A robotic vacuum carries two removable lithium packs, each standing in a well under its top cover. This part is the open-topped box that holds one pack's cells. The datum is the centre of the well's floor.

1. Contents: a block of twelve 18650 cells, 73.6 × 55.2 mm in plan with 9.2 mm corners, weighing 700 g. It stands from 2 to 72.5 mm above the datum.
2. The well is 79.9 × 62.9 mm at its floor and widens by 0.75 degrees a side. Its corners are 10 mm at the top. The pack must slide in and out by hand.
3. A connector nose of 25.8 × 9.8 mm rises 1.1 mm from the middle of the well's floor. Its blades must reach the cell block's socket, which is 29 × 13 mm.
4. A lid closes the box at 74.5 mm.
5. The case must not feed a fire.
6. 8,000 a year.

The cells and the well leave little between them, so the wall is the main choice. At 2 mm it keeps about 0.6 mm to the well on every side, and at the floor 0.5 mm to the ends of the cell block.

The outside measures 80.6 × 63.6 mm at the rim. It narrows downward by 0.75 degrees, the same as the well, so the gap stays even and the pack comes free as soon as it is lifted. The inside has the same taper, which keeps the wall constant and lets the box leave its core.

It is injection moulded in flame-retardant PC-ABS, graded V0 because of the cells. The 2 mm floor has one opening, 31 × 15 mm. That clears the connector's nose by 2.6 mm all round and lets the 29 × 13 mm socket reach down into it.

The part in OpenSCAD (millimetres):

```openscad
// Pack case.

$fn = 96;

FRAME_DRAFT = 0.75;
THIN_WALL = 2;
PACK = [80.6, 63.6];
PACK_HEIGHT = 74.5;
PACK_RADIUS = 9.6;
WINDOW = [31, 15];
WINDOW_RADIUS = 1;
eps = 0.01;

// A rounded block, true to size at the level mouth and narrowing by the draft
// down to floor. It runs on above the mouth by over, at the same slope.
module block(size, radius, mouth, floor, draft = 0, over = 0) {
    depth = mouth - floor;
    hull()
        for (x = [-1, 1], y = [-1, 1])
            translate([x * (size[0] / 2 - radius), y * (size[1] / 2 - radius), floor])
                cylinder(
                    h = depth + over,
                    r1 = radius - depth * tan(draft),
                    r2 = radius + over * tan(draft)
                );
}

difference() {
    block(PACK, PACK_RADIUS, PACK_HEIGHT, 0, FRAME_DRAFT);

    block(
        [PACK[0] - 2 * THIN_WALL, PACK[1] - 2 * THIN_WALL],
        PACK_RADIUS - THIN_WALL,
        PACK_HEIGHT, THIN_WALL, FRAME_DRAFT, eps
    );

    block(WINDOW, WINDOW_RADIUS, THIN_WALL, -eps, over = eps);
}
```
